Carries and turns the two wheels of a small floor robot. Positions are along the axle from its middle, in mm.

- It runs in two plastic slots, 3.2 wide, at ±10.5.
- A drive pinion with a 2.92 bore is pressed on from 5 to 9.4.
- Wheel at +15: hub from 11.6 to 18.9, bore 2.92, pressed on.
- Wheel at −15: hub from −11.6 to −18.9. It must be driven yet free to rock, through a square bore 2.45 wide at its inner end and 2.3 at its outer end.
- Fixed stops face the hubs at ±19.5; the axle itself must not rub on them.
- Worst load: 42 N up on each wheel, when someone rests a foot on the robot. Torque: 89 mN m in a jam.
- Indoor dust and damp cloths.
- 200,000 a year.

Plain 3 mm steel wire is nearly the finished part, so it is cold headed from C10C, with no chips, and nickel-plated against damp.

The 3.0 mm diameter runs with 0.2 mm of play in the slots and gives 0.08 mm of press in both 2.92 mm bores. Length is 37.2 mm, so each end stops 0.3 mm inside its hub and never reaches a stop. Both ends are chamfered 0.3 mm, to start the presses at one and the loose wheel at the other.

On a smooth shaft, the press alone would not hold a jam for the robot's life. The nylon pinion grips at about 15 MPa when new, which holds 0.2 × 15 MPa × π × 3 mm × 4.1 mm × 1.5 mm = 174 mN m. Creep can take two thirds of that and leave 58 mN m, against the 89 needed. So the axle has two straight knurls of 18 crests, 3.15 mm over the crests, rolled from 5.3 to 9.1 and from 11.9 to 18. The two lie in line, since the pinion passes over the outer one to reach its own, and the shaft between them stays smooth for the slot. Each knurl ends at least 0.3 mm inside its hub, so that no crest files the slot.

Even with no press left, the crests hold a jam by their flanks, which stand 0.075 mm into the plastic. The 89 mN m is 59 N at a radius of 1.5 mm, and 59 N / (18 × 0.075 mm × 3.8 mm) = 12 MPa on the pinion; damp nylon yields at about 40 MPa. The polypropylene wheel has the longer knurl and sees 7 MPa, of the 30 or so at which it yields.

The last 7 mm at the rocking wheel is formed to a 2.1 mm square. That is about the largest that fits in a 3 mm round, since its diagonal is 2.97 mm. It leaves 0.2 to 0.35 mm of looseness in the wheel's bore.

The square's root is the weakest section: 42 N × 3.4 mm / (2.1³/6) = 93 MPa in bending, or 131 MPa when the square stands on a corner. A jam taken by this wheel alone gives about 46 MPa in torsion. Soft steel carries both.

The part in build123d (millimetres):

```python
"""Axle."""

from build123d import *

LEAD_IN = 0.3
WHEEL_HUB_X = (11.6, 18.9)
AXLE_HALF = 18.6
AXLE_SQUARE = 2.1
SHAFT_D = 3
KNURLS = [(5.3, 9.1), (11.9, 18)]  # inside the hubs of the pinion and the pressed wheel, clear of the slot between them
KNURL_D, KNURL_CRESTS = 3.15, 18


def turned(*profile):
    """The solid that an outline of (radius, z) sweeps round the z axis."""
    return Solid.revolve(Face(Wire.make_polygon([(r, 0, z) for r, z in profile])), 360, Axis.Z)


def shaft_profile(z0, z1):
    r = SHAFT_D / 2
    return [(0, z0), (r - LEAD_IN, z0), (r, z0 + LEAD_IN), (r, z1 - LEAD_IN), (r - LEAD_IN, z1), (0, z1)]


with BuildPart() as axle:
    add(turned(*shaft_profile(-AXLE_HALF, AXLE_HALF)))
    with BuildSketch(Plane.XY.offset(-WHEEL_HUB_X[0])):  # the square end for the rocking wheel
        Circle(SHAFT_D)
        Rectangle(AXLE_SQUARE, AXLE_SQUARE, mode=Mode.SUBTRACT)
    extrude(amount=-AXLE_HALF, mode=Mode.SUBTRACT)
    for start, end in KNURLS:  # straight knurls, whose crests lie in line
        with BuildSketch(Plane.XY.offset(start)):
            with PolarLocations(0, KNURL_CRESTS):
                Polygon((KNURL_D / 2, 0), (KNURL_D / 2 - 0.2, 0.2), (KNURL_D / 2 - 0.2, -0.2), align=None)
        extrude(amount=end - start)

result = axle.part
```
